On each rotor of a toy drone two blades swing freely on posts. Your part goes on top and keeps them there. An owner must be able to take it off with a small cross-head screwdriver to change a blade.

The datum is the top of the hub's central boss, 3.5 mm in diameter, with a pilot hole for a 1.4 x 4 mm screw (head 2.7 mm wide, 1.2 mm high). The posts are 2.4 mm in diameter, 6.2 mm to either side, and rise 0.4 mm above the datum. The blades' eyes, 5.8 mm across, end 0.1 mm below it and must stay free to turn. The hub beneath is 19.6 x 7.2 mm with round ends.

At 7,000 rpm each blade pulls its post outward with about 8 N. When the drone is folded, the hull's underside lies about 4 mm above the datum. Yearly need: 1.2 million.

The plate follows the hub's outline, 19.6 x 7.2 mm, so it covers both eyes and leaves no corner to catch. Its flat underside rests on the boss, which keeps the 0.1 mm over the blades however hard the screw is turned.

Two sockets, 2.55 mm wide and 0.5 mm deep, take the post ends. They stop the plate from turning, and once the 0.15 mm of play is taken up they let it support the posts against the blades' pull.

It is an ABS injection moulding, 2.4 mm high. Solid, that would be thick for so small a part, so pockets 1.0 mm deep leave a 1.4 mm floor with a rim and ribs about 0.9 mm wide. A 5.5 mm boss remains round the screw. The head sits in a 3.3 mm recess on 1.2 mm of plastic and ends just below the top, so the plate's 2.4 mm is all that has to pass under the hull.

The part in FreeCAD (millimetres):

```python
"""Clamp plate."""

import math
import FreeCAD as App
import Part
from FreeCAD import Vector

SMALL_CLEAR = 1.65
HUB_L = 19.6
HUB_W = 7.2
BLADE_PIVOT = 6.2
BLADE_POST = 2.4
PLATE_T = 1.4
PLATE_RIB = 1.0
PLATE_SEAT = 1.2


def tan(degrees):
    return math.tan(math.radians(degrees))


def outline(z=0, inset=0):
    """The closed line of the plate at height z, moved inward by inset."""
    x, y, radius = HUB_L / 2 - 3.2, HUB_W / 2 - 3.2, 3.2 - inset
    arcs = []
    for cx, cy, start in ((x, y, 0), (-x, y, 90), (-x, -y, 180), (x, -y, 270)):
        angles = [math.radians(start + step) for step in (0, 45, 90)]
        arcs.append([Vector(cx + radius * math.cos(a), cy + radius * math.sin(a), z) for a in angles])
    edges = []
    for arc, following in zip(arcs, arcs[1:] + arcs[:1]):
        edges.append(Part.Arc(*arc).toShape())
        edges.append(Part.LineSegment(arc[2], following[0]).toShape())
    return Part.Wire(edges)


top = PLATE_T + PLATE_RIB
plate = Part.makeLoft([outline(0), outline(top, top * tan(2))], True, True)

# pockets between rim and ribs
pockets = Part.Face(outline(PLATE_T, 0.95)).extrude(Vector(0, 0, PLATE_RIB))
ribs = [
    Part.makeBox(HUB_L, 0.9, PLATE_RIB, Vector(-HUB_L / 2, -0.45, PLATE_T)),
    Part.makeCylinder(2.75, PLATE_RIB, Vector(0, 0, PLATE_T)),
]
for x in (-BLADE_PIVOT, BLADE_PIVOT):
    ribs.append(Part.makeBox(0.9, HUB_W, PLATE_RIB, Vector(x - 0.45, -HUB_W / 2, PLATE_T)))
for rib in ribs:
    pockets = pockets.cut(rib)
plate = plate.cut(pockets)

seat_depth = PLATE_T + 2 - PLATE_SEAT
holes = [
    Part.makeCone(3.3 / 2, 3.3 / 2 + seat_depth * tan(2), seat_depth, Vector(0, 0, PLATE_SEAT)),
    Part.makeCylinder(SMALL_CLEAR / 2, 4, Vector(0, 0, -1)),
]
for x in (-BLADE_PIVOT, BLADE_PIVOT):
    holes.append(Part.makeCylinder((BLADE_POST + 0.15) / 2, 1.5, Vector(x, 0, -1)))
for hole in holes:
    plate = plate.cut(hole)

result = plate.removeSplitter()
Part.show(result)
```
